A sintered NdFeB ring magnet turns at 54,000 rpm in a pump motor and would burst without support. Design what holds it together; we need 200 a year.

Taking the magnet's lower face as zero: the magnet is 20 outside, 12 bore, 18 long and weighs 27 g. It is bonded to an 11.95 mm shaft, which continues below it. Above it, from 18 to 23, the shaft has a collar of 20 mm diameter. The part slides on from below and is bonded. The stator's bore is 24 mm, and at least 0.8 mm of running gap must remain. Fixed parts begin 8 mm below zero. The magnet's field must pass through, and eddy currents should stay small. Expect up to 120 °C in rough vacuum.

The wall has to be strong, non-magnetic and a poor conductor. Titanium grade 5 is all three; its resistivity is more than twice that of stainless steel.

I turn a cup 22 mm outside with a 20.04 mm bore. That leaves 1 mm of running gap, 0.02 mm a side for adhesive and a 0.98 mm wall. If the magnet cracks in two, each half pulls outward with 0.0135 kg × 5,655² × 0.0052 m = 2.2 kN. Two walls 18 mm long share it, at 64 MPa. The sleeve's own spin adds 16 MPa. Grade 5 yields above 800 MPa, so the wall could be thinner, but it would be harder to turn round.

The 3 mm floor has a 12 mm hole that centres on the shaft. The cup is 26 mm long, so its open end also grips the collar and both ends are held. A 0.4 mm chamfer in the mouth leads it over the magnet.

The model, in CadQuery:

```python
"""Magnet sleeve, standing on its floor: the magnet's lower face, the brief's zero, is at z = 3."""

import cadquery as cq

EDGE = 0.4  # chamfer
CORE_H = 18
MAGNET_BORE = 12
SLEEVE_D = 22
SLEEVE_BORE = 20.04
SLEEVE_FLOOR = 3
COLLAR_H = 5

SLEEVE_H = SLEEVE_FLOOR + CORE_H + COLLAR_H

sleeve = (
    cq.Workplane("XY")
    .circle(SLEEVE_D / 2)
    .circle(MAGNET_BORE / 2)
    .extrude(SLEEVE_H)
    .faces(">Z")
    .workplane()
    .hole(SLEEVE_BORE, SLEEVE_H - SLEEVE_FLOOR)
    .faces(">Z")
    .edges(cq.selectors.RadiusNthSelector(0))
    .chamfer(EDGE)
)

result = sleeve
```
